To zero its base axis, a robot's turning column lowers a feeler on to a notched pin. That pin must stand high above the fixed base, and this part holds it there. Heights are from a face on the base: the top of the boss that takes this part.
- Base: ductile iron, with a reamed blind hole 20 mm across and 34 deep in a boss 44 across.
- Pin: pressed into a reamed hole, 8 across and 12 deep, from above. Its head sits on a face at height 392.
- A sheet lid surrounds the part at about height 255, through a slot 28 wide.
- The feeler may push sideways with 5 N; the pin must move less than 0.05 mm.
- No other load, but it must not loosen in years of vibration.
- Below the lid it is covered; above, it stands in workshop dust and occasional splashes. 1,000 a year.

Only stiffness counts here. A post 392 mm tall under 5 N sideways bends by F·L³/3EI. At 26 mm diameter that is 0.02 mm; at 20 mm it would be 0.06 and too much. The 26 also passes the lid's 28 slot and leaves a shoulder over the 20 mm hole, which sets the height.

I turn it from 26 mm bar in free-cutting steel, so the long body needs no machining at all. Only the foot and the two ends are cut. The foot is 20.04 mm for a press fit and 28 long, with 6 mm of the hole left below it. A press fit can't shake loose as a thread might.

The top is faced and reamed 8 mm by 12 deep for the pin. The post is blackened. That is light protection above the lid, but a little rust on the body changes neither height nor stiffness.

CAD program (build123d, mm):

```python
"""Notch post. Its shoulder, which sits on the boss at the brief's height 0, is at z = 66 here."""

from collections import namedtuple
from build123d import *

Holes = namedtuple("Holes", "seat spots d depth kind sink", defaults=("clear", None))  # kind: clear, tap, tap through, ream, ream blind, port; sink: a counterbore's diameter and depth
X, Y, Z = Vector(1, 0, 0), Vector(0, 1, 0), Vector(0, 0, 1)


def seat(origin, out, across=None):
    return Plane(origin, across or (Y if abs(out.X) > 0.9 else X), out)


def notch_hole(plane):
    """For a notch pin, whose groove lies along the plane's x."""
    return Holes(plane, CENTRE, NOTCH_SHANK, 12, "ream blind")


CENTRE = [(0, 0)]
PITCH = {3: 0.5, 4: 0.7, 5: 0.8, 6: 1, 8: 1.25, 10: 1.5, 12: 1.75, 16: 2, 20: 2.5}
TIGHT = 0.02  # interference per side of a press fit in steel or iron
OIL_PLUG, PORT_THREAD = (12, 1.5, 10, 6), 15  # DIN 906 M12 x 1.5: thread, pitch, length, socket
GAUGE_REACH = 32
NOTCH_SHANK = 8
NOTCH_HEAD = 4
KEY = (4, 4, 16, 2.5, 1.8)
POST_AT, POST_D = (-302, 112), 26
POST_HOLE = Holes(seat((*POST_AT, 66), Z), CENTRE, 20, 34, "ream blind")
COLUMN_BOTTOM = 494
Turned = namedtuple("Turned", "outer inner grooves inner_grooves keys holes", defaults=((),) * 5)


def steps(z, *lengths, edge=0.5, lead_in=None):
    """A stepped contour from z through each (diameter, up to z), chamfered at both ends and at the top of the diameter lead_in; a bore's edge is negative."""
    points, c = [], abs(edge)
    for d, to in lengths:
        points += [(d, z), (d, to - c), (d - 2 * edge, to)] if d == lead_in else [(d, z), (d, to)]
        z = to
    (d0, z0), (d1, z1) = points[0], points[-1]
    return [(d0 - 2 * edge, z0), (d0, z0 + c), *points[1:-1], (d1, z1 - c), (d1 - 2 * edge, z1)]


POST_FOOT, POST_TOP = POST_HOLE.seat.origin.Z, COLUMN_BOTTOM - GAUGE_REACH - NOTCH_HEAD
NOTCH_POST = Turned(steps(POST_FOOT - 28, (POST_HOLE.d + 2 * TIGHT, POST_FOOT), (POST_D, POST_TOP), edge=1), holes=[notch_hole(seat((0, 0, POST_TOP), Z, Vector(POST_AT)))])
CUT = Mode.SUBTRACT


def pad(plane, face, z0, z1, mode=Mode.ADD):
    return extrude(plane.offset(z0) * face, amount=z1 - z0, dir=plane.z_dir, mode=mode)


def circles(d, spots=CENTRE):
    with BuildSketch(mode=Mode.PRIVATE) as sketch:
        with Locations(*spots):
            Circle(d / 2)
    return sketch.sketch


def outline(corners, r=0):
    with BuildSketch(mode=Mode.PRIVATE) as sketch:
        with BuildLine():
            Polyline(*corners, close=True)
        make_face()
        if r:
            fillet(sketch.vertices(), r)
    return sketch.sketch


def boss(plane, d, z0, z1, mode=Mode.ADD, spots=CENTRE):
    return pad(plane, circles(d, spots), z0, z1, mode)


def spin(profile, plane=Plane.XY, mode=Mode.ADD):
    """Revolves a closed profile of (diameter, z) about the plane's z axis."""
    with BuildSketch(Plane(plane.origin, plane.x_dir, -plane.y_dir), mode=Mode.PRIVATE) as sketch:
        add(outline([(d / 2, z) for d, z in profile]))
    return revolve(sketch.sketch, Axis(plane.origin, plane.z_dir), mode=mode)


def solid(profile):
    """Closes a profile along the axis."""
    return [(0, profile[0][1]), *profile, (0, profile[-1][1])]


def core_depth(holes):
    return holes.depth + 3 * PITCH[holes.d]


def cut_away(rooms):
    add([one for room in rooms for one in room.solids()], mode=CUT)


def hole_steps(holes):
    """Diameter and depth of each step of a hole."""
    yield holes.d, PORT_THREAD if holes.kind == "port" else holes.depth
    if holes.kind == "port":
        yield holes.d - OIL_PLUG[1], holes.depth
    if holes.kind == "tap":
        yield round(holes.d - PITCH[holes.d] + 0.01, 1), core_depth(holes)
    if holes.sink:
        yield holes.sink


def drill(*patterns):
    cut_away([boss(holes.seat, d, -depth, 1, Mode.PRIVATE, holes.spots) for holes in patterns for d, depth in hole_steps(holes)])


def key_outline(key):
    with BuildSketch(mode=Mode.PRIVATE) as sketch:
        SlotOverall(key[2], key[0])
    return sketch.sketch


def key_floor(d, z, key=KEY):
    return Plane((d / 2 - key[3], 0, z), Z, X)


def diameter_at(contour, z):
    return next(a[0] for a, b in zip(contour, contour[1:]) if a[1] <= z < b[1])


def turn(piece):
    spin([*piece.outer, *piece.inner[::-1]] if piece.inner else solid(piece.outer))
    for d, z0, z1 in piece.grooves:
        spin([(d, z0), (d + 8, z0), (d + 8, z1), (d, z1)], mode=CUT)
    for d, z0, z1 in piece.inner_grooves:
        boss(Plane.XY, d, z0, z1, CUT)
    for z in piece.keys:
        pad(key_floor(diameter_at(piece.outer, z), z), key_outline(KEY), 0, KEY[1], CUT)
    drill(*piece.holes)


piece = NOTCH_POST

with BuildPart() as part:
    turn(piece)

result = part.part
```
